A model rover's mast is a flat steel strip, 9.6 mm wide and 0.8 mm thick, standing upright. It looks bare, and this part dresses it as if a clamp gripped it.

- It sits on the mast's front face, held by one M4 screw through the mast's centreline, with the nut behind.
- The mast must lie flat against it, and the part should reach back past both edges of the mast.
- The nut is 7 mm across flats and 2 mm high. Leave at least 11 mm between the sides there, for a spanner.
- Each side offers the owner an M4 fixing for additions; screw heads are 7.6 mm across.
- No load beyond handling. Indoor use, bright finish to match the mast.
- 30,000 a year.

The shape is a short strip with both ends bent back. I make it from 0.8 mm DC01 steel, 9.6 mm wide, pierced, bent and parted in one progressive die, then tumbled and nickel plated to match the mast.

The two bends are 12 mm apart over their outside corners. With a 0.6 mm inside radius, 10.4 mm of the base stays flat, so the 9.6 mm mast beds down without riding up on the bends.

The ears turn through 60 degrees, not 90. They still reach behind the mast, but leave 12 mm or more between them at the nut; square ears would leave 10.4.

Each ear has a 4.3 mm hole, 5.4 mm from the bend's outside corner. A 7.6 mm head then ends 1.6 mm from that corner, clear of the curve, which stops at 0.8 mm. The ears' ends are rounded about their holes, so no sharp corner faces the hand.

CAD program (build123d, mm):

```python
"""Mast collar. The origin is the middle of the screw's hole, on the collar's front face.
The mast runs along x, with its front face on z = 0.8, and the ears point back, toward +z."""

from collections import namedtuple
from math import radians, tan
from build123d import *

PITCH = 10
T = 0.8  # sheet thickness, the same as the mast's
WIDTH = 9.6
HOLE = 4.3  # clearance for M4
BEND_R = 0.6
COLLAR, COLLAR_BEND, COLLAR_HOLE = 12, 60, 5.4
X = Vector(1, 0, 0)
Y = Vector(0, 1, 0)


def setback(angle):
    """From the outside corner of a bend to where its radius ends."""
    return (BEND_R + T) * tan(radians(angle / 2))


Bracket = namedtuple("Bracket", "half holes ears angle ear")
MAST_COLLAR = Bracket(COLLAR / 2, 1, 2, COLLAR_BEND, (COLLAR_HOLE, COLLAR_HOLE))
b = MAST_COLLAR

flat = b.half - setback(b.angle)
near, far = (s - setback(b.angle) for s in b.ear)
way = Y.rotate(Axis.X, b.angle)
root = Plane(Y * b.half + way * setback(b.angle), x_dir=X, z_dir=X.cross(way))
with BuildPart() as part:
    with BuildSketch():  # base
        Rectangle(WIDTH, flat, align=(Align.CENTER, Align.MIN))
        if b.ears == 1:
            Circle(WIDTH / 2)
    extrude(amount=T)
    with BuildSketch(Plane((0, flat, T / 2), x_dir=X, z_dir=Y)):  # bend
        Rectangle(WIDTH, T)
    revolve(axis=Axis((0, flat, BEND_R + T), X), revolution_arc=b.angle)
    with BuildSketch(root):  # ear
        Rectangle(WIDTH, far, align=(Align.CENTER, Align.MIN))
        with Locations((0, far)):
            Circle(WIDTH / 2)
        Rectangle(WIDTH, WIDTH, align=(Align.CENTER, Align.MAX), mode=Mode.SUBTRACT)
        with Locations((0, (near + far) / 2)):
            if far > near:
                SlotCenterToCenter(far - near, HOLE, rotation=90, mode=Mode.SUBTRACT)
            else:
                Circle(HOLE / 2, mode=Mode.SUBTRACT)
    extrude(amount=T)
    if b.ears == 2:
        mirror(about=Plane.XZ)
    with GridLocations(0, PITCH, 1, b.holes):
        Hole(HOLE / 2, depth=2 * T)

result = part.part
```
